- Closes the underside of a microscope's metal base and carries its power supply.
- Datum: optical axis x = y = 0; z = 0 at the base's rim, up positive.
- Rim outline: x -118.5 to 57.5, y ±62, corners 8 mm, with a nose 50 mm wide reaching x 60.5.
- Four M3 x 20 screws at x -105 and 45, y ±50.5. Each passes 2.2 mm of an 8 mm high rubber foot, then this part, and needs 5 mm of thread in the base.
- Supply board 55 x 35 mm, centred at x -25, y 0; 3.2 mm holes at 48 x 28 mm, for 2.9 mm tapping screws. Its underside is live and needs 6 mm of air. It gives off about 1 W.
- One foot may carry 46 N.
- No opening over 4 mm wide; the material must not feed a flame.
- 20,000 a year, used indoors.

Live parts sit directly on this cover, so it insulates and resists flame: a tray moulded in ABS V0 with 2 mm walls.

The screws set its depth. Of 20 mm, 2.2 lies in the foot and 5 must reach the base, which leaves at most 12.8. The tray is 12.5 mm deep. Its sides start 0.8 mm inside the base's outline and lean 3° for release.

Four 7 mm bosses carry the feet's load straight up into the base. At their thinnest they have about 24 mm² of section, so 46 N gives 2 MPa. Four 6 mm posts hold the board 8 mm above the floor.

Six vent slots, 2.4 by 22 mm, lie beside the board and not under it, so nothing pushed straight up through them meets live solder.

A round dome 17 mm across hangs 4 mm below the floor and takes the gate, which keeps the gate mark off the sealing rim. It still clears the bench by 4 mm. A second, shallower dome lies beside it.

The model, in FreeCAD:

```python
"""Bottom cover. Here z = 0 is the bench under the feet; the base's rim, the brief's z = 0, lies at SEAM, z = 20.5."""

import math

import FreeCAD as App
import Part
from FreeCAD import Vector

BASE_BACK = -118.5
BASE_FRONT = 57.5
BASE_HALF = 62
BASE_CORNER = 8
FOOT_HIGH = 8
SEAM = 20.5
BAND_HALF = 25
BAND_FRONT = 60.5
SHELL = 2  # wall of the mouldings
DOME_AT, DOME_LOW = (-68, -49), FOOT_HIGH - 4  # the round dome under the bottom cover
FEET = [(x, y) for x in (-105, 45) for y in (-50.5, 50.5)]
SUPPLY_X, SUPPLY_Z, SUPPLY_HOLES = -25, 18, (48, 28)


def wedge(x0, x1, y0, y1, z0, z1, dx, dy):
    """A sharp block, z0 above z1, whose sides come in by dx and dy at z1."""
    block = Part.makeWedge(
        x0 + dx, z1, dy - y1, -y1, x0,
        x1 - dx, z0, -y0 - dy, -y0, x1,
    )
    return block.rotated(Vector(0, 0, 0), Vector(1, 0, 0), 90)


def slab(x0, x1, y0, y1, z0, z1, lean=0, r=0):
    """A block that narrows from z0 down toward z1."""
    draw = (z0 - z1) * math.tan(math.radians(lean))
    if not r:
        return wedge(x0, x1, y0, y1, z0, z1, draw, draw)
    up = Vector(0, 0, 1)
    parts = [wedge(x0 + r, x1 - r, y0, y1, z0, z1, 0, draw)]
    for x, y, turn in (
        (x1 - r, y1 - r, 0),
        (x0 + r, y1 - r, 90),
        (x0 + r, y0 + r, 180),
        (x1 - r, y0 + r, 270),
    ):
        corner = Part.makeCone(r - draw, r, z0 - z1, Vector(x, y, z1), up, 90)
        parts.append(corner.rotated(Vector(x, y, z1), up, turn))
    return wedge(x0, x1, y0 + r, y1 - r, z0, z1, draw, 0).multiFuse(parts).removeSplitter()


def pegs(d, z0, z1, lean, points):
    """Round bosses or core pins that narrow from z0 toward z1."""
    high = abs(z1 - z0)
    tip = d / 2 - high * math.tan(math.radians(lean))
    return [Part.makeCone(d / 2, tip, high, Vector(x, y, z0), Vector(0, 0, z1 - z0)) for x, y in points]


def base_plan(inset, z0, z1, lean):
    return slab(BASE_BACK + inset, BASE_FRONT - inset, inset - BASE_HALF, BASE_HALF - inset, z0, z1, lean, BASE_CORNER - inset)


def band_plan(inset, z0, z1, lean):
    return slab(BASE_BACK + inset, BAND_FRONT - inset, inset - BAND_HALF, BAND_HALF - inset, z0, z1, lean)


def cover_form(inset):
    """The tray with the two low domes under its near side."""
    return (
        base_plan(0.8 + inset, SEAM, FOOT_HIGH + inset, 3)
        .fuse(band_plan(0.8 + inset, SEAM, FOOT_HIGH + inset, 3))
        .fuse(pegs(17 - 2 * inset, FOOT_HIGH + inset, DOME_LOW + inset, 8, [DOME_AT]))
        .fuse(slab(-54 + inset, -28 - inset, -55 + inset, -28 - inset, FOOT_HIGH + inset, FOOT_HIGH - 1.5 + inset, 10, 4 - inset))
        .removeSplitter()
    )


SUPPLY_SCREWS = [(SUPPLY_X + i * SUPPLY_HOLES[0] / 2, j * SUPPLY_HOLES[1] / 2) for i in (-1, 1) for j in (-1, 1)]

floor = FOOT_HIGH + SHELL
cover = (
    cover_form(0)
    .cut(cover_form(SHELL))
    .fuse(pegs(7, floor, SEAM, 1, FEET))
    .fuse(pegs(6, floor, SUPPLY_Z, 1, SUPPLY_SCREWS))
    .cut(pegs(3.7, SEAM, FOOT_HIGH, 0.7, FEET))
    .cut(pegs(2.4, SUPPLY_Z, floor - 0.5, 0.5, SUPPLY_SCREWS))
)
for x in range(-45, 0, 8):  # vents
    cover = cover.cut(slab(x - 1.2, x + 1.2, 22, 44, floor, FOOT_HIGH, 4, 1))

result = cover.removeSplitter()
Part.show(result)
```
